- Right-hand arm between a pipetting robot's table and the lift plate inside its column; 400 a year.
- Datum: centre of the lift plate's side pattern. Sizes run forward (f) and up (z).
- Lift plate: M4 threads at z ±4.5, 5 mm dowels at z ±24.
- Table: side face in the same plane, f 39 to 134, z −49.5 to −40; M3 threads at f 52, 89 and 126, z −44.75.
- Column slot, f 29.5 to 31: 4.75 mm free outside that plane.
- Table cover: wall 5.5 mm outside the plane.
- Brake ram: crosses at f 5 to 13, z −52.4 to −36.4, and is fitted first.
- Slider above: underside z −24, back edge f 34; its rail, f 81.5 to 96.5, has its underside at z −34.
- Slider's buffer: 8 mm across, on the arm's outer face at f 69, z −29.6.
- Pressing tips bends the arm with 25 N m.
- Wiped with 70% ethanol.

Bending sets the depth of this arm and the column slot sets its thickness. At 4 mm it keeps 0.75 mm from the slot's edge. Between table and lift plate it is at least 21 mm deep: 25,000 / (4 × 21² / 6) = 85 MPa, well under the 205 MPa yield of 304. The steel needs no coating against ethanol. The outline is laser-cut, then the holes are drilled, reamed and countersunk in a jig.

- **Notch at the lower back:** it clears the brake ram by 1.5 mm in front and 0.9 mm above. It is open below and behind, so the arm can be fitted sideways over the ram.
- **Top edge:** it runs 1.5 mm under the slider, which gives the buffer a seat, then drops 10 mm to pass 1.5 mm under the rail.
- **Table screws:** countersunk, because the cover's wall is only 1.5 mm away and an M3 button head is 1.65 mm high.

CAD program (build123d, mm):

```python
"""Right arm.

x = 0 is the middle of the column, y = 0 its front face and z = 0 the bench; forward is -y.
The brief's datum is at (62.5, 31, 114), so f = 31 - y.
"""

from build123d import *

SIDES = (-1, 1)
CUT = Mode.SUBTRACT
CLEARANCE = {3: 3.4, 4: 4.5, 5: 5.5}
COUNTERBORE = {3: 6.5, 4: 8}
DOWEL = 5  # in reamed holes
SLOT_X = 62.5
PLATE_T = 10
SPINE_Y = 52
GUIDE_H = 16
LIFT_Z = 114
CARRIAGE_Y = SPINE_Y - GUIDE_H
AXIS_Y = -58
TABLE_Z = 64.5
TABLE_TOP = 74
TABLE_Y = (-103, -8)
ARM_T = 4


def at(out, points):
    """Places on a face, their z axes pointing out of it."""
    return [Plane(p, z_dir=out).location for p in points]


def flanks(x, spots):
    """Places on a left and a right face, at each (y, z)."""
    return [p for s in SIDES for p in at((s, 0, 0), [(s * x, y, z) for y, z in spots])]


ARM_SCREWS, ARM_PINS = (flanks(SLOT_X, [(CARRIAGE_Y - PLATE_T / 2, LIFT_Z + s * z) for s in SIDES]) for z in (4.5, 24))
TABLE_SCREWS = flanks(SLOT_X, [(AXIS_Y + y, (TABLE_Z + TABLE_TOP) / 2) for y in (-37, 0, 37)])


def rod(d, low, high, places=(Pos(),), mode=Mode.ADD):
    with Locations(*[p * Pos(0, 0, (low + high) / 2) for p in places]):
        Cylinder(d / 2, high - low, mode=mode)


def cone(d_low, d_high, low, high, places=(Pos(),), mode=Mode.ADD):
    with Locations(*[p * Pos(0, 0, (low + high) / 2) for p in places]):
        Cone(d_low / 2, d_high / 2, high - low, mode=mode)


def drill(places, d, low, high):
    rod(d, low, high, places, CUT)


def clear(places, d, grip, through=0):
    """Clearance holes, counterbored from the grip to the outer face."""
    drill(places, CLEARANCE[d], 0, grip)
    if through:
        drill(places, COUNTERBORE[d], grip, through)


def countersink(places, grip, d=3):
    """For ISO 10642."""
    rim = {3: 6.8, 5: 11.3}[d]
    clear(places, d, grip)
    cone(CLEARANCE[d], rim, grip - (rim - CLEARANCE[d]) / 2, grip, places, CUT)


def right(places):
    return [p for p in places if p.position.X > 0]


def outline(*corners):
    """A polygon in the open sketch; a third number rounds that corner."""
    with BuildSketch() as shape:
        Polygon(*[c[:2] for c in corners], align=None)
        for u, v, r in (c for c in corners if len(c) == 3):
            fillet(shape.vertices().sort_by_distance((u, v, 0))[0], r)
    add(shape.sketch)


with BuildPart() as arm:
    with BuildSketch(Plane.YZ.offset(SLOT_X)):
        outline((TABLE_Y[0], TABLE_Z, 2), (16.5, TABLE_Z, 2), (16.5, 78.5, 2), (CARRIAGE_Y, 78.5, 2), (CARRIAGE_Y, LIFT_Z + 30, 2),
                (22, LIFT_Z + 30, 2), (-2.5, 88.5, 3), (-43, 88.5, 1), (-48, 78.5, 2), (TABLE_Y[0], 78.5, 2))
    extrude(amount=ARM_T)
    clear(right(ARM_SCREWS), 4, ARM_T)
    drill(right(ARM_PINS), DOWEL, 0, ARM_T)
    countersink(right(TABLE_SCREWS), ARM_T)

result = arm.part
```
